A tall indoor robot has two small rollers under its nose. They normally hang clear of the floor and touch it only when the robot tips forward.
- Turns on a fixed steel pin, 8 mm f7, whose axis is 28 mm above the floor.
- Runs between two bracket legs with 35 mm between their inner faces.
- The bracket's web is 20 mm above the pin's axis.
- Clearance to the floor: 8 to 12 mm.
- Worst load: the whole 60 kg on two rollers, 294 N each, for a moment.
- Must not mark vinyl or wood floors, and gets no grease.
- 200 a year.

This roller spends its life waiting, then has to turn at once without lubrication. Acetal does that directly on a steel pin, so there is no bearing to seize, and it is kind to floors. At 200 a year it is turned from rod.

The diameter is 36 mm: that leaves 10 mm to the floor and 2 mm to the bracket's web. The width is 34 mm, almost the full space between the legs, with 0.5 mm of play on each side. A wide roller spreads the load on a soft floor, and the pressure in the bore is only 294 / (8 × 34) = 1.1 MPa.

The bore is 8.2 mm, loose enough to stay free with dust in it. Both rims have 1.5 mm chamfers, so no sharp edge meets the floor when the robot tips while turning.

The model, in FreeCAD:

```python
"""Roller."""

import FreeCAD as App
import Part
from FreeCAD import Vector

ROLLER_D = 36
ROLLER_W = 34
ROLLER_PIN = 8


def turned(outline):
    """A solid of revolution about Z from its (radius, z) corners."""
    points = [Vector(r, 0, z) for r, z in outline]
    face = Part.Face(Part.makePolygon(points + points[:1]))
    return face.revolve(Vector(0, 0, 0), Vector(0, 0, 1), 360)


def roller_outline():
    r, half, bore = ROLLER_D / 2, ROLLER_W / 2, ROLLER_PIN / 2 + 0.1
    return [(bore, -half), (r - 1.5, -half), (r, 1.5 - half), (r, half - 1.5), (r - 1.5, half), (bore, half)]


def make_roller():
    return turned(roller_outline())


result = make_roller()
Part.show(result)
```
